One head of a sander stands on the machine's left sill, and this part is the base of its welded pedestal. The head is sometimes taken off and must return to the same place.

Datum: the point on the sill's inner edge at the head's centre line, on the milled top; x outward, y along the sill.

- Sill top: flat steel 15 mm thick, to x = 101.6; it may be drilled and tapped.
- Pedestal plate: 15.9 mm thick, 408 mm wide, its inner face at x = 0.
- Two ribs stand at y = ±190 to ±199.5, from x = 15.9 to 98.4.
- Drive belts run beyond x = 113. Roller brackets begin at y = -235 and y = 208.
- Worst load: with its far end free, the head weighs about 1,500 N at x = -372.
- 150 a year.

Everything above is welded on, so the base can be a plain piece of S235 flat bar, 101.6 × 15.9 mm, sawn 410 mm long. That carries the whole 408 mm pedestal and still leaves 3 mm to the nearer roller bracket. Its width matches the sill.

With the far end free, the head tips about the inner edge with 1,500 N × 0.372 m = 558 N m. Four M12 screws hold it, at x = 53 and 86 and y = ±170, just inside the ribs. Each outer screw takes about 2.3 kN, which is light for its size.

The screws have clearance holes of 13.5 mm, so they can't locate the head. Two 8 mm dowels at x = 86, y = ±140 do that. All holes are drilled and reamed after welding, since the heat would shift them.

The part in build123d (millimetres):

```python
"""Foot of the second head.

Here x = 0 is the machine's middle and outward is -x, so the sill's inner edge lies at x = -371.8. y = 0 is the head's centre line and z = 0 the sill's milled top.
"""

from build123d import *

PLATE_16 = 15.88
T2 = 50.8
T4 = 101.6
T6 = 152.4
CLEAR = {3: 3.4, 4: 4.5, 5: 5.5, 6: 6.6, 8: 9, 10: 11, 12: 13.5, 14: 15.5, 16: 17.5, 20: 22}  # ISO 273, medium
SIDES = (-1, 1)
HALF = 575
SILL_X = HALF - T2 - T6
FOOT_HALVES, FOOT_SCREW_YS, FOOT_SCREW_XS = (100, 205), (58, 170), (-425, -458)
DOWEL_D = 8
FOOT_DOWEL_X = -458
FOOT_DOWEL_YS = (30, 140)
CUT = Mode.SUBTRACT


def start(axis, span):
    """The sketch plane from which a feature runs over its span."""
    return {"X": Plane.YZ.offset(min(span)), "Y": Plane.XZ.offset(-max(span)), "Z": Plane.XY.offset(min(span))}[axis]


def about(half, middle=0):
    return middle - half, middle + half


def block(xs, ys, zs, mode=Mode.ADD):
    with Locations((sum(xs) / 2, sum(ys) / 2, sum(zs) / 2)):
        Box(abs(xs[1] - xs[0]), abs(ys[1] - ys[0]), abs(zs[1] - zs[0]), mode=mode)


def rounds(axis, diameter, span, places=((0, 0),), mode=Mode.ADD):
    with BuildSketch(start(axis, span)) as sketch:
        with Locations(*places):
            Circle(diameter / 2)
    extrude(sketch.sketch, amount=abs(span[1] - span[0]), mode=mode)


def holes(axis, diameter, span, places=((0, 0),)):
    rounds(axis, diameter, span, places, CUT)


k = 1

with BuildPart() as part:
    block((-SILL_X - T4, -SILL_X), about(FOOT_HALVES[k]), (0, PLATE_16))
    holes("Z", CLEAR[12], (0, PLATE_16), [(x, s * FOOT_SCREW_YS[k]) for x in FOOT_SCREW_XS for s in SIDES])
    holes("Z", DOWEL_D, (0, PLATE_16), [(FOOT_DOWEL_X, s * FOOT_DOWEL_YS[k]) for s in SIDES])

result = part.part
```
